Datum: z = 0 is the back face of the outside lever; z counts outward.

- Carries a hook-stick lever's turn, 20° each way, through a box wall to an arm inside.
- Lever: 5 mm thick, with a 12.1 mm square hole; held from outside by an M10 nut on 4.2 mm of washers.
- Lip seal for a 16 mm shaft, z = −29 to −25; wall bush of 16 mm bore, z = −44 to −29.
- Arm: 16 mm bore, z = −109.5 to −97.5, cross-drilled 4 mm at z = −103.5, at 60° to the lever.
- Inner bush: 12 mm bore, z = −118 to −110.
- Load: 250 N on the lever, 117 mm from the axis and 12.5 mm in front of z = 0, taken by a stop at the arm's end.
- Outdoors at one end; 1,200 a year.

With the arm against its stop, the whole pull becomes torque: 250 N × 117 mm = 29 N m. It enters by a square and leaves by a cross pin, so neither end relies on friction. At the square, the weakest place, torsion is roughly 80 N/mm², which stainless 304 stands. That steel also keeps the seal's track free of rust.

I turn it from bar, 140 mm long. The body is 15.94 mm for seal, wall bush and arm alike. The inner journal drops to 11.94 mm, and its shoulder stops 0.2 mm short of the inner bush, so a push on the lever ends there. The shaft is pushed in from outside, through the seal, and a sharp edge on that shoulder can cut the seal's lip. So a chamfer takes 1 mm off the radius over 2 mm of length, which leaves a 1 mm wide face for the bush, and the arm 10.3 of its 12 mm on the full diameter. The mouths of the cross hole pass the lip too, and are rounded to 0.5 mm.

The square is milled 12 mm across flats and only 4.8 mm long. The nut therefore clamps the 5 mm lever and not the shaft's own step. The M10 end reaches z = 22, past washers and nut.

CAD program (build123d, mm):

```python
"""Rocker shaft."""

import math
from build123d import *

RUN = 0.06
END_PLAY = 0.2
LEAD_IN = 0.5
SEAL_LEAD_IN, MOUTH_R = (1, 2), 0.5  # both spare the seal's lip: the shoulder's chamfer, off the radius and along the shaft; the cross hole's mouths
SHAFT_D, SHAFT_FLATS, SHAFT_THREAD, SHAFT_THREAD_L = 16, 12, 10, 17
LEVER_PIN_ANGLE = 60  # from a lever to its shaft's cross pin, which is driven in through the open bottom of the box
LEVER_Y = -151
LEVER_T = 5
PLATE_IN = 35
JOURNAL_D = 12
PLAIN_L = 8
PLAIN_FLANGE_T = 2
SHOULDER_Y = PLATE_IN - PLAIN_FLANGE_T - END_PLAY
PLAIN_END_Y = PLATE_IN - PLAIN_FLANGE_T + PLAIN_L
SMALL_DOWEL_D = 4
ARM_T = 12
ROCKER_HUB_Y = -41.5
BASE = (Align.CENTER, Align.CENTER, Align.MIN)
ALONG_X = (0, 90, 0)


def corners_of(sketch, points):
    return [vertex for vertex in sketch.vertices() if any(math.dist((vertex.X, vertex.Y), point) < 0.001 for point in points)]


def outline(*corners, plane=Plane.XY):
    """A face through the corners; a third number rounds that corner."""
    with BuildSketch(plane) as sketch:
        Polygon(*[corner[:2] for corner in corners], align=None)
        for radius in sorted({corner[2] for corner in corners if len(corner) > 2}):
            fillet(corners_of(sketch, [corner[:2] for corner in corners if corner[2:] == (radius,)]), radius)
    return sketch.sketch


def profile(*corners):
    """Half a section, as (radius, z), to revolve about z."""
    return outline(*corners, plane=Plane.XZ)


def stepped(start, *steps):
    """Half section of a shaft from z = start; each step is (diameter, z of its end), and may add a radius for its corners. Both ends are chamfered."""
    corners, z = [], start
    for d, end, *radius in steps:
        corners += [(d / 2, z, *radius), (d / 2, end, *radius)]
        z = end
    first, last = corners[0][0], corners[-1][0]
    return profile((0, start), (first - LEAD_IN, start), (first, start + LEAD_IN), *corners[1:-1],
                   (last, z - LEAD_IN), (last - LEAD_IN, z), (0, z))


def lever_shaft(pin_y, pin_d, start_y, *inner_steps):
    """A shaft through the front wall. z = 0 is the shoulder for its lever, which sits on a square under a nut."""
    seat = LEVER_T - END_PLAY
    shoulder, r, (off, length) = inner_steps[-1][1], (SHAFT_D - RUN) / 2, SEAL_LEAD_IN
    with BuildPart() as shaft:
        revolve(stepped(LEVER_Y - start_y, *inner_steps, (SHAFT_D - RUN, seat), (SHAFT_THREAD, LEVER_T + SHAFT_THREAD_L)), Axis.Z)
        with PolarLocations((SHAFT_FLATS + SHAFT_D) / 2, 4):
            Box(SHAFT_D, SHAFT_D, seat, align=BASE, mode=Mode.SUBTRACT)
        with Locations(Pos(0, 0, LEVER_Y - pin_y) * Rot(0, 0, LEVER_PIN_ANGLE) * Rot(*ALONG_X)):
            Hole(pin_d / 2)
        revolve(profile((r - off, shoulder), (r + off, shoulder), (r + off, shoulder + 2 * length)), Axis.Z, mode=Mode.SUBTRACT)
        fillet(shaft.edges().filter_by(GeomType.BSPLINE), MOUTH_R)  # only the cross hole's mouths are such curves
    return shaft.part


result = lever_shaft(ROCKER_HUB_Y - ARM_T / 2, SMALL_DOWEL_D, -SHOULDER_Y, (JOURNAL_D - RUN, LEVER_Y + PLAIN_END_Y + END_PLAY))
```
